- Keeps the ends of a rotor's field coil from flying outward. Two bars run lengthwise through each of four poles.
- Datum: rotor axis and the middle of the core.
- The steel core is 175 mm long, with a 3 mm aluminium plate on each end.
- Radial room in the pole: from 121 mm, where the coil's insulating lip ends, to 136 mm, where other rods begin.
- The coil's end lies from 10 to 42 mm beyond each plate.
- At 2,000 rpm each coil end pulls with 5.9 kN, shared by two bars and centred about 23 mm out from the steel.
- The rotor is balanced by up to three washers, 18 mm across and 1.6 mm thick, at a bar's end.
- 9,600 a year.

Each end of the bar is a short cantilever: 2,950 N at 23 mm gives 68 N m. In a 10 mm round bar that is 68,000 / 98 = 690 MPa, before the pull of the bar's own weight and the washers. Mild steel would bend. Quenched and tempered 42CrMo4 yields at about 900 MPa. An 8 mm bar would see 1,350 MPa, so 10 mm it is, and it fits the 15 mm of room.

The form is a plain rod, sawn from bright bar. Its 271 mm length reaches 3 mm past the coil at both ends, so the balance washers clear the winding.

Each end is tapped M6, 15 mm deep. An M6 × 16 screw then grips 11 mm through three washers, and doesn't bottom with only one. The threads stop well short of the place where the bar leaves the core and bends most.

CAD program (OpenSCAD, mm):

```openscad
// Coil support bar. Its tapped ends take the balance washers.
// Drawn about its own axis, not the rotor's, with z = 0 at the middle of the core.

$fn = 96;

PITCH = 1;  // M6
CORE_L = 175;
DAMPER_T = 3;
SUPPORT_T = 10;
SUPPORT_BAR_D = 10;
COIL_BUILD = 32;
POLE_L = CORE_L + 2 * DAMPER_T;
BALANCE_GAP = 3;
BALANCE_TAP_DEPTH = 15;
SUPPORT_BAR_L = POLE_L + 2 * (SUPPORT_T + COIL_BUILD + BALANCE_GAP);
eps = 0.01;

// Hole that goes down from the origin.
module drill(d, depth) {
    translate([0, 0, -depth])
        cylinder(d = d, h = depth + eps);
}

module tap_blind(d, depth) {
    drill(d, depth);
    drill(d - PITCH, depth + 3 * PITCH);
}

difference() {
    cylinder(d = SUPPORT_BAR_D, h = SUPPORT_BAR_L, center = true);
    for (turn = [180, 0])
        rotate([0, turn, 0])
            translate([0, 0, SUPPORT_BAR_L / 2])
                tap_blind(6, BALANCE_TAP_DEPTH);
}
```
